- Needed: 200 a year of the tray behind a PC's air-intake door. It carries the intake fan and the door's pivots.
- Zero (mm): centre of the 151.7x109 door opening, in the front face; x right, y back, z up.
- It is held by the front wall (inner face y 1.2) and the left wall (inner face x -84.8). The roof's flange covers the left wall above z 51. Two 3.2 mm holes in the left wall, at y 23, z ±40, take the pins that place the tray for welding.
- Door: back face y 1.2; pivot axis x -67.5, y 5.3; outer faces of its two ears z ±54. An M3 thumbscrew locks it at x 65, z 0.
- Fan: 80 square, 25 deep, axis x 0, z 0, screws on a 71.5 square; its rear stays ahead of y 43. A 92 fan (82.5 square) should also fit.
- A 10 mm filter pad goes between door and grille.
- With the door open, a 12 mm test finger must not reach the blades.
- 20 N down on the open door's edge, 143 from the axis, loads each pivot with 20 x 143 / 107 = 27 N.

A tray must hold fan, hinge and lock, and guard the blades while the door is open. It is made of 1.21 mm DC01 on a turret punch, which makes the 91 grille holes and also the raised grille, a form that a laser can't give. Then it is folded, welded in and powder coated.

- **Depth:** the floor lies 15 mm behind the front and the grille rises 1.5 mm from it. That leaves 15 - 1.5 - 1.21 = 12.3 mm for the 10 mm pad, and the fan ends at y 41.2.
- **Grille:** no hole is wider than 6 mm, so the 12 mm finger stays out.
- **Upper and lower walls:** 109 mm apart inside, 0.5 mm clear of each door ear. A 4.5 mm hole in each seats a tapped boss for the pivot.
- **Right wall:** it turns outward into a ledge from x 56 to 82 behind the front wall. The ledge stops the door, holds the thumbscrew's nut and gives a weld face.
- **Left flange:** it ends at z ±47.7, clear of the roof's flange.

CAD program (CadQuery, mm):

```python
"""Filter pan. Closes the filter's room behind the door; carries the fan, the door's hinge and its nut.

The origin is the middle of the case's lower front edge: the brief's zero lies at z 265 here (DOOR_Z)."""

import cadquery as cq

WIDTH = 172
T, BEND_R = 1.21, 1.0  # 18 gauge sheet, inside radius
FIT = 0.3
RO = T + BEND_R
CORNER = RO + 0.5  # depth of a bend relief from the outer face: as the brake needs it
HALF = WIDTH / 2
LEFT = -HALF + T
RETURN_L = 14
PIN_HOLE, PIN_INSET = 3.2, 8  # two pins hold each piece in its place while it is welded; they stand so far from its bend
PAN_PINS = (225, 305)
M3_CLINCH = 4.2
FAN_SINK_HOLE = 5.4
DOOR_H = 108
DOOR_Z = 265
PIVOT_X = -67.5
PIVOT_Y = 5.3
BOSS_HOLE = 4.5
EAR_PLAY = 0.5
KNOB_X = 65
PAN_Y, PAN_X, LEDGE_X, PAN_NOTCH = 15, 56, 82, 8  # floor, right wall, end of the door's ledge; the left flange clears the top panel's
PAN_H = DOOR_H + 2 * (EAR_PLAY + T)
GRILLE_D, GRILLE_H = 80, 1.5
GRILLE_RINGS = [(35.5, 6, 28, 0), (28.5, 5, 28, 0.5), (24, 3.2, 14, 0.5), (20.7, 5, 14, 0), (10, 5.5, 6, 0.5)]  # radius, hole, count, start in pitches
FAN_80 = dict(side=80, deep=25, pitch=71.5, hole=4.3, rim=4, bore=76.4, hub=35, lead=160, camber=0.14)  # lead: angle of the strut that carries the leads
SPARE_PITCH = 82.5  # holes for a 92 fan


def folded(workplane, outline, length, outer, inner):
    """Bent sheet: the outline extruded from workplane, its bends rounded at the outer and inner corners (indices)."""
    sheet = workplane.polyline(outline).close().extrude(length)
    for corners, radius in ((outer, RO), (inner, BEND_R)):
        for i in corners:
            middle = workplane.plane.toWorldCoords((*outline[i], length / 2)).toTuple()
            sheet = sheet.edges(cq.selectors.NearestToPointSelector(middle)).fillet(radius)
    return sheet


half = PAN_H / 2
short, long = half - PAN_NOTCH, half - CORNER  # half lengths of the left flange and the right wall

# floor with the top and bottom flanges
pan = folded(
    cq.Workplane("YZ", origin=(LEFT + CORNER, 0, DOOR_Z)),
    [
        (T + FIT, -half),
        (PAN_Y + T, -half),
        (PAN_Y + T, half),
        (T + FIT, half),
        (T + FIT, half - T),
        (PAN_Y, half - T),
        (PAN_Y, T - half),
        (T + FIT, T - half),
    ],
    PAN_X - LEFT - 2 * CORNER,
    outer=(1, 2),
    inner=(5, 6),
)

# left flange
left_flange = folded(
    cq.Workplane("XY", origin=(0, 0, DOOR_Z - short)),
    [
        (0, PAN_Y),
        (LEFT, PAN_Y),
        (LEFT, PAN_Y + RETURN_L),
        (LEFT + T, PAN_Y + RETURN_L),
        (LEFT + T, PAN_Y + T),
        (0, PAN_Y + T),
    ],
    2 * short,
    outer=(1,),
    inner=(4,),
)

# right wall and the door's ledge
right_wall = folded(
    cq.Workplane("XY", origin=(0, 0, DOOR_Z - long)),
    [
        (0, PAN_Y + T),
        (PAN_X, PAN_Y + T),
        (PAN_X, 2 * T),
        (LEDGE_X, 2 * T),
        (LEDGE_X, T),
        (PAN_X - T, T),
        (PAN_X - T, PAN_Y),
        (0, PAN_Y),
    ],
    2 * long,
    outer=(1, 5),
    inner=(2, 6),
)
pan = pan.union(left_flange).union(right_wall)

# the grille is raised clear of the blades
raised, hollow = [
    cq.Workplane(
        obj=cq.Solid.makeCone(
            GRILLE_D / 2 + GRILLE_H, GRILLE_D / 2, GRILLE_H, cq.Vector(0, y, DOOR_Z), cq.Vector(0, -1, 0)
        )
    )
    for y in (PAN_Y, PAN_Y + T)
]
pan = pan.union(raised).cut(hollow)

holes = cq.Workplane("XZ", origin=(0, PAN_Y + T, DOOR_Z)).circle(GRILLE_RINGS[-1][1] / 2)
for radius, hole, count, start in GRILLE_RINGS:
    holes = holes.polarArray(radius, start * 360 / count, 360, count).circle(hole / 2)
for pitch in (FAN_80["pitch"], SPARE_PITCH):
    holes = holes.rarray(pitch, pitch, 2, 2).circle(FAN_SINK_HOLE / 2)
pan = pan.cut(holes.extrude(T + GRILLE_H))

# the door's nut, its hinge, and the pins
knob_hole = cq.Workplane("XZ", origin=(KNOB_X, T, DOOR_Z)).circle(M3_CLINCH / 2).extrude(2 * T, both=True)
pivot_holes = cq.Workplane("XY", origin=(PIVOT_X, PIVOT_Y, DOOR_Z)).circle(BOSS_HOLE / 2).extrude(PAN_H, both=True)
pin_holes = (
    cq.Workplane("YZ", origin=(LEFT, 0, 0))
    .pushPoints([(PAN_Y + PIN_INSET, z) for z in PAN_PINS])
    .circle(PIN_HOLE / 2)
    .extrude(2 * T, both=True)
)
pan = pan.cut(knob_hole).cut(pivot_holes).cut(pin_holes)

result = pan
```
